Design the screw closure for a 100 mL laboratory bottle. All depths are below the glass rim.

- Neck: GL45 round thread, 45 × 4 mm, right hand, one start, from 6 to 17 mm deep.
- Bore 30 ±0.2 mm, edge rounded 1 mm; rim flat out to 37.2 mm diameter. Also close bores up to 34 mm.
- Clear a pouring ring 41.6 mm across that stands 1.4 mm above the rim and is open inside 37.8 mm.
- Clear a 45° collar that starts 21.7 mm deep at 41.2 mm diameter.
- Seal inverted at −40 °C, without a separate insert.
- Close at 2 N·m with a gloved pinch under 100 N; off within three turns.
- Survive 3 N·m, and 100 N sideways or upwards at the edge.
- Stay within 65 mm diameter; give a flat place to write.
- Steam at 121 °C when loose; ethanol, bleach.
- 50,000 a year.

With no insert allowed, the cap itself must seal, so I mould it in medical polypropylene, which bears the steam and gives a little. An unscrewing core forms the thread.

There are two seals. A thin lip carries a bead 30.5 mm across, about 0.55 mm over the bore. With bore and bead at their limits and at −40 °C, only 0.07 mm of that is left. So a round-nosed rib, 36.2 mm across, also lands on the rim, and it serves 34 mm bores alone. The ceiling is 3 mm above this seat, which leaves about 0.5 mm round the pouring ring.

The 58 mm flange cuts the pinch to 2,000/(0.4 × 58) = 86 N. It is hollow from below, with 1.8 mm walls. Eight ribs under it brace it against the upward pull, and eight more stand round the crown. The thread engages for 2.5 turns. The skirt stops about 2.4 mm clear of the collar, so only the rim stops the cap. The flat crown takes writing.

The model, in CadQuery:

```python
"""Cap, crown up: z from the mouth of its skirt; the glass rim meets it at SEAT_Z.

Only THREAD_Z1 and RIM_Z, the top of the neck's thread and the rim, are heights from the bottle's base.
"""

from math import radians, tan
import cadquery as cq

THREAD_D, PITCH = 45, 4  # a round thread, 44.7 on the glass and 45.3 in the cap; both plain at one size
THREAD_R = THREAD_D / 2
TURNS = 2.5  # from the thread's start until the seat touches
THREAD_Z1 = 94
RIM_Z = 100
BORE_R = 15
DRAFT = 1
CEILING_Z, SEAT_H, ROOF = 23.6, 3, 2  # GL45 cap: its depth, with the seal 3 below the ceiling
SKIRT_R, SKIRT_DRAFT = 24.2, 3
FLANGE_R, FLANGE_Z0, FLANGE_Z1, FLANGE_ROUND = 29, 12.8, 19.2, 0.7
CROWN_R, CROWN_DRAFT, CROWN_ROUND, CROWN_BLEND = 24.2, 17, 1.5, 3
RIBS, RIB_T, RIB_R, RIB_ROUND, RIB_BLEND = 8, 1.7, 27.6, 0.55, 0.5
CROWN_RIB_ARC, SKIRT_RIB_ARC, SKIRT_RIB_Z = 6, 8, 11.2
FLUTES, FLUTE_R, FLUTE_DEPTH = 120, 1.8, 0.1  # fine grip on the flange's edge
FLANGE_WALL = 1.8  # the flange is hollow from below
MOUTH_R, CAP_THREAD_Z1 = 22.8, 18.4  # plain lead-in below the thread, and the thread's end
ROOM_R, ROOM_Z = 21.3, 19.8  # room for the pouring ring, as wide as the crests of a GL45 cap's thread
SEAT_R, SEAT_W, SEAT_DRAFT = 18.1, 0.6, 5  # round-nosed rib that seals on the rim of mouths of 30 to 34
PLUG_R, PLUG_T, FLARE_Z = BORE_R, 0.4, 18.8  # sealing lip; it flares to its bead, so that it gives softly
TIP_R, TIP_T, TIP_Z = BORE_R, 0.3, 17.5  # its tapered tip leads it into the rounded mouth
SEAL_R, SEAL_Z, SEAL_LAND = BORE_R + 0.25, 18, 0.1  # its bead as moulded, 0.5 larger across than the bore
CAP_H, SEAT_Z, HOLLOW_Z = CEILING_Z + ROOF, CEILING_Z - SEAT_H, FLANGE_Z1 - FLANGE_WALL
CAP_THREAD_Z0 = THREAD_Z1 - TURNS * PITCH - (RIM_Z - SEAT_Z)


def lean(height, angle=DRAFT):
    """How far a drafted face leans over that height."""
    return height * tan(radians(angle))


CAP_OUTSIDE = [
    (0, CAP_H), (CROWN_R - lean(CAP_H - FLANGE_Z1, CROWN_DRAFT), CAP_H, CROWN_ROUND),  # crown
    (CROWN_R, FLANGE_Z1, CROWN_BLEND),
    (FLANGE_R - lean(FLANGE_Z1 - FLANGE_Z0), FLANGE_Z1, 1), (FLANGE_R, FLANGE_Z0, FLANGE_ROUND),  # flange
    (FLANGE_R - FLANGE_WALL, FLANGE_Z0, 0.4), (FLANGE_R - FLANGE_WALL - lean(HOLLOW_Z - FLANGE_Z0), HOLLOW_Z, 0.7),
    (SKIRT_R + lean(HOLLOW_Z, SKIRT_DRAFT), HOLLOW_Z, 0.7), (SKIRT_R, 0, 0.4), (0, 0),  # skirt
]
CAP_INSIDE = [
    (0, -1), (SKIRT_R, -1), (SKIRT_R, 0), (MOUTH_R, 0, 0.3),  # mouth
    (THREAD_R, CAP_THREAD_Z0), (THREAD_R, CAP_THREAD_Z1, 0.8),  # GL45 cap
    (ROOM_R + lean(CEILING_Z - ROOM_Z), ROOM_Z, 1), (ROOM_R, CEILING_Z, 1.8),
    (SEAT_R + SEAT_W / 2 + lean(SEAT_H, SEAT_DRAFT), CEILING_Z, 0.5), (SEAT_R + SEAT_W / 2, SEAT_Z, 0.25),  # seat
    (SEAT_R - SEAT_W / 2, SEAT_Z, 0.25), (SEAT_R - SEAT_W / 2 - lean(SEAT_H, SEAT_DRAFT), CEILING_Z, 0.5),
    (PLUG_R + lean(CEILING_Z - FLARE_Z), CEILING_Z, 0.5), (PLUG_R, FLARE_Z),  # sealing lip
    (SEAL_R, SEAL_Z + SEAL_LAND), (SEAL_R, SEAL_Z), (TIP_R, TIP_Z), (TIP_R - TIP_T, TIP_Z),
    (PLUG_R - PLUG_T, FLARE_Z), (PLUG_R - PLUG_T - lean(CEILING_Z - FLARE_Z), CEILING_Z, 0.8), (0, CEILING_Z),
]


def section(points):
    """The sketch that a half section encloses, to be placed in the XZ plane."""
    sketch = cq.Sketch().polygon([p[:2] for p in points + points[:1]])
    for r, z, radius in (p for p in points if len(p) == 3):
        sketch.reset().vertices(cq.selectors.NearestToPointSelector((r, z, 0))).fillet(radius)
    return sketch.reset()


def rib(inner_r, root_z, tip_z, arc):
    """A drafted rib along +x: it stands on the flange at root_z, and curves in to tip_z."""
    back_r = RIB_R - arc - 1
    root_y = RIB_T / 2
    tip_y = root_y - lean(abs(tip_z - root_z))
    wedge = (
        cq.Workplane("YZ")
        .polyline([(-root_y, root_z), (root_y, root_z), (tip_y, tip_z), (-tip_y, tip_z)])
        .close()
        .extrude(RIB_R + 1)
    )
    profile = section([(back_r, root_z), (RIB_R, root_z), (RIB_R, tip_z, arc), (back_r, tip_z)])
    return (
        cq.Workplane("XZ", origin=(0, RIB_T, 0))
        .placeSketch(profile)
        .extrude(2 * RIB_T)
        .intersect(wedge)
        .edges("not %LINE")
        .fillet(RIB_ROUND)
        .cut(cq.Workplane("XY").box(2 * inner_r, 4 * RIB_T, 4 * CAP_H))
    )


def add_ribs(body, blade):
    """The body with a ring of ribs, blended at their roots."""
    ribs = (
        cq.Workplane("XY")
        .polarArray(0, 180 / RIBS, 360, RIBS)
        .eachpoint(lambda loc: blade.val().moved(loc))
    )
    joined = (cq.Compound.makeCompound(ribs.vals()), body.val())

    def at_root(edge):
        """Whether the edge lies on the ribs and on the body."""
        middle = cq.Vertex.makeVertex(*edge.positionAt(0.5).toTuple())
        return all(shape.distance(middle) < 0.001 for shape in joined)

    return body.union(ribs).edges().filter(at_root).fillet(RIB_BLEND)


crown_rib = rib(ROOM_R, FLANGE_Z1 - 1, FLANGE_Z1 + CROWN_RIB_ARC, CROWN_RIB_ARC)
skirt_rib = rib(SKIRT_R - 1, HOLLOW_Z + 1, SKIRT_RIB_Z - SKIRT_RIB_ARC, SKIRT_RIB_ARC)
cap = cq.Workplane("XZ").placeSketch(section(CAP_OUTSIDE)).revolve(360, (0, 0, 0), (0, 1, 0))

# Ribs above and below the flange, blended at their roots
for blade in (crown_rib, skirt_rib):
    cap = add_ribs(cap, blade)

# Thread, seat and sealing lip
cap = cap.cut(cq.Workplane("XZ").placeSketch(section(CAP_INSIDE)).revolve(360, (0, 0, 0), (0, 1, 0)))

# Flutes
flute = (
    cq.Workplane("XY")
    .circle(FLUTE_R)
    .extrude(FLANGE_Z1 - FLANGE_Z0)
    .rotate((0, 0, 0), (0, 1, 0), -DRAFT)
    .translate((0, 0, FLANGE_Z0))
)
flutes = (
    cq.Workplane("XY")
    .polarArray(FLANGE_R + FLUTE_R - FLUTE_DEPTH, 180 / FLUTES, 360, FLUTES)
    .eachpoint(lambda loc: flute.val().moved(loc))
)

result = cap.cut(flutes)
```
